Squeezed by the fingers, this part works the mains switch inside a saw's handle. Datum: the outer face of the grip, on the centre of the trigger's slot.

- The slot is 49.2 mm long and 17 high, through a 2.5 mm wall, and is split along its middle. The part can therefore be laid in before the handle is closed.
- The switch's plunger is 7.8 mm square. It reaches from inside the switch to 10 mm outside the datum, and is sprung outward.
- The switch's front face is 10 mm inside the datum. Travel is 5 mm, and the part must stop the squeeze before the plunger is overloaded.
- It must not come out of the slot.
- Up to 100 N from a hard grip, gloved or bare.
- It touches a mains switch: flame-retardant and insulating.
- 20,000 a year.

Fingers on one side and a mains switch on the other call for a moulding in flame-retardant PA6-GF30.

The finger piece is 48 × 16 mm, which leaves 0.6 mm at each end of the slot and 0.5 above and below. It stands 12 mm out of the grip at rest and 7 mm when squeezed, with its front edges rounded to 3 mm.

Behind the wall a flange 54 mm long overlaps the slot by 2.4 mm at each end and keeps the trigger in. The flange's back is 5 mm from the switch, so after 5 mm of travel it lands on the switch body, and a hard grip goes there and not into the plunger.

The plunger presses into an 8 mm square socket that tapers slightly and is 15 mm deep. It is blind, so 2 mm of plastic lies between plunger and finger. Pockets on both sides of the socket keep most walls near 2 mm; above and below the socket they are about 4.

The part in FreeCAD (millimetres):

```python
"""Trigger. The grip's outer face is at x = 395, and x runs into the grip; y runs along the slot, from its centre.

TRIGGER_X holds the face under the fingers (back) and the flange's face toward the switch (rim).
"""

import math

import FreeCAD as App
import Part
from FreeCAD import Vector

TRIGGER_X = (383, 400)


def rect(y, z, r, height):
    """A rectangle y wide and z high, with rounded corners."""
    if r == 0:
        a, b = z / 2, y / 2
        corners = [(a, b), (-a, b), (-a, -b), (a, -b), (a, b)]
        return Part.makePolygon([Vector(u, v, height) for u, v in corners])

    a, b = z / 2 - r, y / 2 - r
    centres = [(a, b), (-a, b), (-a, -b), (a, -b)]
    arcs = [
        Part.makeCircle(r, Vector(u, v, height), Vector(0, 0, 1), 90 * i, 90 * (i + 1))
        for i, (u, v) in enumerate(centres)
    ]
    edges = []
    for arc, following in zip(arcs, arcs[1:] + arcs[:1]):
        start = arc.valueAt(arc.LastParameter)
        end = following.valueAt(following.FirstParameter)
        edges += [arc, Part.makeLine(start, end)]
    return Part.Wire(edges)


def tapered(x, y, z, r, length, taper):
    """A block from x toward the back, its sides leaning in by taper degrees."""
    inset = length * math.tan(math.radians(taper))
    end_r = r - inset if r else 0
    block = Part.makeLoft(
        [rect(y, z, r, 0), rect(y - 2 * inset, z - 2 * inset, end_r, length)],
        True,
        True,
    )
    # looks from the rim toward the back, the way everything narrows
    block.Placement = App.Placement(Vector(x, 0, 0), App.Rotation(Vector(0, 1, 0), -90))
    return block


def make_trigger():
    back, rim = TRIGGER_X

    body = tapered(rim - 1, 48, 16, 4, rim - 1 - back, 1)
    back_face = min(body.Faces, key=lambda face: face.CenterOfMass.x)
    body = body.makeFillet(3, back_face.Edges)
    lip = tapered(rim, 54, 16.4, 3, 2, 2)

    depth = rim - back - 2
    # the bar between the side pockets thickens toward the back
    bar = tapered(rim, 12, 14, 0, depth, -1)
    side_pockets = tapered(rim, 44, 12, 2, depth, 1).cut(bar)
    middle_pocket = tapered(rim, 8, 8, 0, depth, 0.5)

    return body.fuse(lip).cut(side_pockets).cut(middle_pocket).removeSplitter()


result = make_trigger()
Part.show(result)
```
